This piece joins two pistons in a 63 mm bore and turns the pinion between them. Take the pinion's upright axis, at mid-stroke, as the datum; it crosses the bore's axis at z = 0, and x runs along the bore.

The pinion has 14 teeth, module 1.75, 20°, shift +0.3, tip diameter 29.1. It is lowered in from above, and the fitter times it by eye through a 43 mm hole. Travel is ±9.85. The piston faces bear at x = ±35.85 with up to 3,117 N. From each face a 10 mm square neck, its corners rounded to 2.2, reaches 6.3 inward to a 13 mm round head, 3.7 long; it must hook in, and must not turn.

The teeth also push sideways with 1,134 N. Two sliders carry that, seated on a plane 27.5 from the bore axis, each on two 2 mm pins 13 apart, centred 10.8 from the piston faces. Bearings limit the height to z = -25.2 and +24.8. Greased, indoors; 1,000 a year.

The force has to pass round the pinion, so the rack is a closed frame, 55 wide and 26 high, with the teeth along one side of its window. The bar opposite is 12 thick and clears the pinion's tips by 1.0.

It is investment cast in C45, because milling the frame and its tall ends from solid would waste most of the bar. The keyholes are then milled, the teeth broached through the open window and hardened, and the back ground for the sliders.

The ends rise to 44 to support the pistons over more of their height, and still pass the bearings by 2.8 or more.

Each end wall is 6 thick, which leaves the neck 0.3 of play. The head enters a 13.3 hole and slides sideways into a slot 10.2 high. The slot stops the square neck turning, but lets the rack settle on its sliders. A small dimple behind the middle tooth, 18.5 from the axis, shows through the 43 hole as the timing mark.

The part in build123d (millimetres):

```python
"""Short rack."""

from math import pi, radians, tan
from build123d import *

SHORT_RACK = 71.7  # gives 92 degrees, in the middle of the band of 90 to 94
DRILL_POINT = 140
MODULE = 1.75
TEETH = 14
SHIFT = 0.3
PRESSURE_ANGLE = 20
PITCH_R = MODULE * TEETH / 2
RACK_W, RACK_H = 55, 26
RACK_END_WALL = 6
RACK_LINE = PITCH_R + SHIFT * MODULE
RACK_PITCH = pi * MODULE
RACK_ROOT_R = 0.5
WINDOW_SIDE, WINDOW_CORNER = 15.5, 3
SHORT_GAPS = 8
EAR_W, EAR_H, EAR_L, EAR_FOOT, EAR_ROOT = 37, 44, 9, 14.5, 1
HOOK_SLOT_H, HOOK_SLOT_END = 10.2, 5.5  # a level keyhole: the rack hangs on the necks, shaft up or down, and floats toward its sliders
KEYHOLE_D, KEYHOLE_AT = 13.3, 8
MARK_D, MARK_DEPTH, MARK_AT = 3, 0.8, -18.5  # timing mark behind the middle tooth, in sight through the 43 mm hole above the pinion
SLIDER_L = 21
SLIDER_FROM_END = SLIDER_L / 2 + 0.3
PIN_D = 2
PIN_PITCH = 13
PIN_HOLE_DEPTH = 3.5
HOOK_CORNER = 2.2
HANGING = (Align.CENTER, Align.CENTER, Align.MAX)


def point_length(d):
    """Length of a drill's point."""
    return d / 2 / tan(radians(DRILL_POINT / 2))


def turned(*outline):
    """A solid of revolution about z, from (radius, z) corners."""
    with BuildPart() as part:
        with BuildSketch(Plane.XZ):
            with BuildLine():
                Polyline(*outline, close=True)
            make_face()
        revolve(axis=Axis.Z)
    return part.part


def drilled(d, depth):
    """The room of a drilled hole that starts at z = 0 and runs down."""
    return turned((0, 0), (d / 2, 0), (d / 2, -depth), (0, -depth - point_length(d)))


def rack_window(length, gaps):
    """The window in the rack, with the teeth along its -y side."""
    tips, roots = MODULE - RACK_LINE, -RACK_LINE - 1.25 * MODULE
    wide, narrow = (RACK_PITCH / 4 + (y + RACK_LINE) * tan(radians(PRESSURE_ANGLE)) for y in (tips, roots))
    with BuildSketch() as window:
        with Locations((0, tips)):
            RectangleRounded(length - 2 * RACK_END_WALL, WINDOW_SIDE - tips, WINDOW_CORNER, align=(Align.CENTER, Align.MIN))
        with GridLocations(RACK_PITCH, 0, gaps, 1):
            Polygon((-wide, tips), (-narrow, roots), (narrow, roots), (wide, tips), align=None)
        fillet(window.vertices().group_by(Axis.Y)[0], RACK_ROOT_R)
    return window.sketch


def rack_frame(length):
    """The rack without window and keyholes: a bar with a tall ear at each end, and a timing mark on top and below."""
    with BuildPart() as frame:
        Box(length, RACK_W, RACK_H)
        with BuildSketch(Plane.XZ) as ears:
            flank = [(length / 2, EAR_H / 2), (length / 2 - EAR_L, EAR_H / 2), (length / 2 - EAR_FOOT, RACK_H / 2)]
            Polygon(*flank, *[(x, -z) for x, z in flank[::-1]], align=None)
            fillet([v for v in ears.vertices() if abs(v.X - flank[1][0]) < 0.1], WINDOW_CORNER)
            mirror(about=Plane.YZ)
        extrude(amount=EAR_W / 2, both=True)
        fillet([e for e in frame.edges() if abs(abs(e.center().Z) - RACK_H / 2) < 0.01 and abs(e.center().Y) < EAR_W / 2 + 0.01 and abs(e.center().X) < length / 2 - 0.01], EAR_ROOT)
        with Locations(Plane.XY.offset(RACK_H / 2), Plane(origin=(0, 0, -RACK_H / 2), x_dir=(-1, 0, 0), z_dir=(0, 0, -1))):
            with Locations((0, MARK_AT)):
                Cone(MARK_D / 2 - MARK_DEPTH, MARK_D / 2, MARK_DEPTH, align=HANGING, mode=Mode.SUBTRACT)
    return frame.part


def slider_places(length):
    return [side * (length / 2 - SLIDER_FROM_END) for side in (-1, 1)]


def pin_places(length):
    return [x + side * PIN_PITCH / 2 for x in slider_places(length) for side in (-1, 1)]


length = SHORT_RACK
gaps = SHORT_GAPS

frame, window, pin_hole = rack_frame(length), rack_window(length, gaps), drilled(PIN_D, PIN_HOLE_DEPTH)
with BuildPart() as part:
    add(frame)
    extrude(window, EAR_H, both=True, mode=Mode.SUBTRACT)
    with BuildSketch(Plane.YZ):
        with Locations((-HOOK_SLOT_END, 0)):
            RectangleRounded(HOOK_SLOT_END + KEYHOLE_AT, HOOK_SLOT_H, HOOK_CORNER, align=(Align.MIN, Align.CENTER))
        with Locations((KEYHOLE_AT, 0)):
            Circle(KEYHOLE_D / 2)
    extrude(amount=length, both=True, mode=Mode.SUBTRACT)
    with Locations(*[Location((x, -RACK_W / 2, 0), (90, 0, 0)) for x in pin_places(length)]):
        add(pin_hole, mode=Mode.SUBTRACT)

result = part.part
```
